- Keeps hoses close to a robot's side; they are added later, for new tools.
- Each hose is up to 16 mm outside, two side by side. They must go in sideways without being unplugged.
- Mounts on a milled cast pad with two M6 threads, 30 mm apart and 9 mm deep. The pad is 54 mm wide.
- Hoses run parallel to the line through the two threads.
- Side pull: up to 100 N, at any height in the guide.
- Coolant splash and oil mist.
- Needed: 3,000 a year, two on each robot.

Hoses that go in sideways need an open shape, so this is a U of 3 mm sheet, laser cut and bent twice. Inside it is 34 mm high, enough for two 16 mm hoses. The lip covers 17 mm from the web, so a hose lies fully behind it.

The lip also ends 1 mm short of the screw heads. A key therefore reaches both screws straight from above, and the heads stay clear of the hoses.

The guide is 48 mm wide, which gives the hoses a long bearing and fits the pad's width. A pull of 100 N at the lip bends the web at its foot with 100 × 37 / (48 × 3² / 6) = 51 MPa, well inside S235. Inner bend radii equal the sheet thickness. Two Ø6.6 holes take the screws. Paint protects it from the coolant.

The U alone doesn't hold the hoses against a side pull away from the web: its mouth is open, and one of the two guides on each robot sits with its mouth down. The web therefore has a slot 8 mm wide and 3 mm high, in the middle of its width and 14 mm above the pad, which keeps it 6.5 mm clear of the bend. Once the hoses are in, a 4.8 mm cable tie, which holds about 220 N, goes through the slot, down under both hoses, up across the mouth and back over the lip. The tie is about 1.3 mm thick, and two 16 mm hoses leave it 2 mm of the inside height. At the slot's lower edge the web is narrower but the lever is shorter: 100 × 27.5 / (40 × 3² / 6) = 46 MPa, less than at the foot.

The part in CadQuery (millimetres):

```python
"""Hose guide."""

import cadquery as cq

GUIDE_PITCH = 30
GUIDE_W, GUIDE_FOOT, GUIDE_REACH, GUIDE_LIP, GUIDE_T = 48, 26, 40, 20, 3  # U-shaped hose guide
TIE_SLOT = [(12.5, -4), (15.5, -4), (15.5, 4), (12.5, 4)]  # in the web, for a cable tie that closes the mouth

t, low = GUIDE_T, -GUIDE_FOOT

guide = (
    cq.Workplane("YZ")
    .polyline([
        (10, 0),
        (10, t),
        (low + t, t),
        (low + t, GUIDE_REACH - t),
        (low + GUIDE_LIP, GUIDE_REACH - t),
        (low + GUIDE_LIP, GUIDE_REACH),
        (low, GUIDE_REACH),
        (low, 0),
    ])
    .close()
    .extrude(GUIDE_W / 2, both=True)
)

# inside and outside of the two bends
guide = guide.edges("|X").filter(lambda e: abs(e.Center().y - (low + t)) < 0.01).fillet(t)
guide = guide.edges("|X").edges("<Y").fillet(2 * t)

bolt_holes = (
    cq.Workplane("XY")
    .pushPoints([(GUIDE_PITCH / 2, 0), (-GUIDE_PITCH / 2, 0)])
    .circle(6.6 / 2)
    .extrude(t)
)
tie_slot = cq.Workplane("ZX", origin=(0, low, 0)).polyline(TIE_SLOT).close().extrude(t)

result = guide.cut(bolt_holes).cut(tie_slot)
```
